- Cross member of the sliding yoke that tensions an oven's wire belt.
- Datum: idler axis at the belt's centre; x towards the oven, y across, z up.
- Two side arms carry the idler and are welded to this part's ends. Their inner faces are 505 mm apart.
- Idler sprockets reach x 22. The belt runs above and below, its inner faces at z ±18.6.
- Two fixed M8 rods pass through at y ±230, z 0, and the part slides along them. A nut on each rod bears on the side facing the oven and pushes the yoke outward.
- Worst load: the belt jams with 180 N in both runs, so 360 N pulls the arms towards the oven.
- Warm, crumbs, washed.
- 300 pieces a year.

The arms pull at the ends and the nuts push 24 mm further in, so the bar bends between the nuts: 180 N x 24 mm = 4.3 N m.

A flat bar of stainless 304 takes this without folding or welding up a section. It is 12 mm thick along the pull and 20 mm high, sawn to 505 mm. At a rod hole, 11.5 mm of the height remains, and the stress is 4,300 / 276 = 16 MPa. Between the nuts the bar bows about 0.2 mm, so the idler stays square to the belt.

At 20 mm high it keeps 8.6 mm from each run of the belt. The rod holes are drilled 8.5 mm, so the bar slides on the M8 threads. It is passivated after the arms are welded on.

CAD program (FreeCAD, mm):

```python
"""Yoke bar. The origin is the bar's centre, which lies at x 32 from the idler axis."""

import FreeCAD as App
import Part
from FreeCAD import Vector

YOKE_Y = 252.5
YOKE_BAR = (12, 20)
TAKE_UP_Y = 230
TAKE_UP_HOLE = 8.5

TAKE_UPS = [(-TAKE_UP_Y, 0), (TAKE_UP_Y, 0)]

bar = Part.makeBox(
    YOKE_BAR[0],
    2 * YOKE_Y,
    YOKE_BAR[1],
    Vector(-YOKE_BAR[0] / 2, -YOKE_Y, -YOKE_BAR[1] / 2),
)

# it slides on the take-up rods
holes = [
    Part.makeCylinder(
        TAKE_UP_HOLE / 2,
        YOKE_BAR[0] + 2,
        Vector(-YOKE_BAR[0] / 2 - 1, y, z),
        Vector(1, 0, 0),
    )
    for y, z in TAKE_UPS
]

result = bar.cut(holes)
Part.show(result)
```
